On the motor that rolls a welding robot's forearm sits a small gear, which drives a wheel of 70 teeth, module 1.5, 20°, on an axis 75 mm away. Measured from the motor's flange, the shaft is 14 mm thick and 30 mm long with a 5 mm key from 12 to 28 mm, and the wheel's teeth lie from 21 to 35 mm; motor and gear go in together through a 50 mm hole. It runs in grease at up to 5,830 rpm with 1.7 N m at peak, reversing constantly, and 300 are made a year.

The centre distance fixes 30 teeth: 2 × 75 / 1.5 − 70. They measure 48 mm over the tips and pass the 50 mm hole with 1 mm all round.

Load is small. At 1.7 N m the tooth force is 1.7 / 0.0225 = 76 N, so wear at speed decides the material: 16MnCr5, hobbed and case-hardened. Only the bore is ground. Each tooth is cut 0.08 mm thin, which absorbs the distortion from hardening without grinding the flanks.

The teeth are 16 mm wide and overlap the wheel by 1 mm at each side, so small errors in position cost no contact. A 28 mm hub reaches back toward the motor, so that hub and teeth together cover the whole key. An M4 set screw in it, a quarter turn from the keyway, holds the gear along the shaft; the hub is smaller than the tooth roots, so the hob runs out freely.

The model, in CadQuery:

```python
"""J4 pinion. z = 0 is the hub's end, 10 mm from the motor's flange; z points away from the motor."""

import math
import cadquery as cq


def polar(r, angle):
    return r * math.cos(math.radians(angle)), r * math.sin(math.radians(angle))


shaft = 14
key = (5, 16, 2)  # width, length, height over the shaft

module, teeth, low, high = 1.5, 30, 10, 26
tip = module * (teeth + 2) / 2
bore_r, hub_r = shaft / 2, 14
by = 0.5  # chamfer of the outer corners

BACKLASH = 0.08  # off each tooth: it takes up what hardening distorts, for only bores and journals are ground

# The turned blank, as (radius, z)
pinion = (
    cq.Workplane("XZ")
    .polyline([
        (bore_r + by, 0),
        (hub_r - by, 0),
        (hub_r, by),
        (hub_r, low),
        (tip - by, low),
        (tip, low + by),
        (tip, high - by),
        (tip - by, high),
        (bore_r + by, high),
        (bore_r, high - by),
        (bore_r, by),
    ])
    .close()
    .revolve(360, (0, 0, 0), (0, 1, 0))
)

# The gaps of a 20 degree involute gear; a tooth lies on +x
pitch = module * teeth / 2
base, root, over = pitch * math.cos(math.radians(20)), pitch - 1.25 * module, tip + 0.2


def involute(r):
    a = math.acos(min(base / r, 1))
    return math.tan(a) - a


def half(r):
    """Half the angle of a gap at a radius, in degrees."""
    return math.degrees(math.pi / (2 * teeth) + BACKLASH / (2 * pitch) + involute(r) - involute(pitch))


gap = (
    cq.Workplane("XY", origin=(0, 0, low))
    .moveTo(*polar(base, half(base)))
    .threePointArc(polar(pitch, half(pitch)), polar(over, half(over)))
    .lineTo(over + 1, 0)
    .lineTo(*polar(over, -half(over)))
    .threePointArc(polar(pitch, -half(pitch)), polar(base, -half(base)))
    .lineTo(*polar(root, -half(base)))
    .lineTo(*polar(root, half(base)))
    .close()
    .extrude(high - low)
    .val()
)
for i in range(teeth):
    pinion = pinion.cut(cq.Workplane(obj=gap.rotate((0, 0, 0), (0, 0, 1), (i + 0.5) * 360 / teeth)))

# Keyway
floor = shaft / 2 + key[2] + 0.3
pinion = pinion.cut(cq.Workplane("XY").box(floor, key[0], high, centered=(False, True, False)))

# M4 through the hub's wall, on +y
pinion = pinion.cut(cq.Workplane("XZ", origin=(0, 0, 5)).circle(4 / 2).extrude(-(hub_r + 0.5)))

result = pinion
```
